Eight cross bolts on a survey boat, six at its pivots and two at the pod stops, need the same journal: 400 a year. It sits between two fixed cheeks whose inner faces are 116 mm apart, on an M12 bolt tightened to 20 N m. At a pivot, the turning part measures 115.2 mm over two plastic bushes, one at each end, with a bore of 15.9 mm once pressed in. It swings a few degrees in waves, or 90° by hand at the pods. A grounding can put 3 kN on each bush, close to the cheek. Salt water reaches everything, and nobody will grease it.

The bolt must be tight while the bushes stay free, so the sleeve takes the clamping. At 116 mm long it leaves the turning part 0.8 mm of end play.

It is 316 stainless tube, sawn, then ground centreless and to length: a smooth, rust-free surface is what unlubricated plastic needs. The outside is 15.8 mm, which leaves 0.1 mm of running play.

The bore is 13 mm, so the bolt passes freely and the wall is 1.4 mm. Tightening to 20 N m gives about 20 / (0.2 × 0.012) = 8.3 kN, or 130 MPa on 63 mm² of wall, below the steel's yield of about 205.

Friction at each end holds roughly 1.2 kN sideways. In a grounding the sleeve therefore slips, by up to 1 mm if it was clamped against the bolt's far side, and rests on the bolt, which carries the remainder.

The model, in CadQuery:

```python
"""Pivot sleeve."""

import cadquery as cq

CHEEK_T = 12
CHEEK_Y = 64
PIN_D = 16
PIN_WALL = 1.5
BUSH_PLAY = 0.2  # a bush closes by its interference when pressed in, and half of this is left

PIVOT_SLEEVE_L = 2 * CHEEK_Y - CHEEK_T
bore_d = PIN_D - 2 * PIN_WALL
outer_d = PIN_D - BUSH_PLAY

result = (
    cq.Workplane("XY")
    .workplane(offset=-PIVOT_SLEEVE_L / 2)
    .circle(outer_d / 2)
    .circle(bore_d / 2)
    .extrude(PIVOT_SLEEVE_L)
)
```
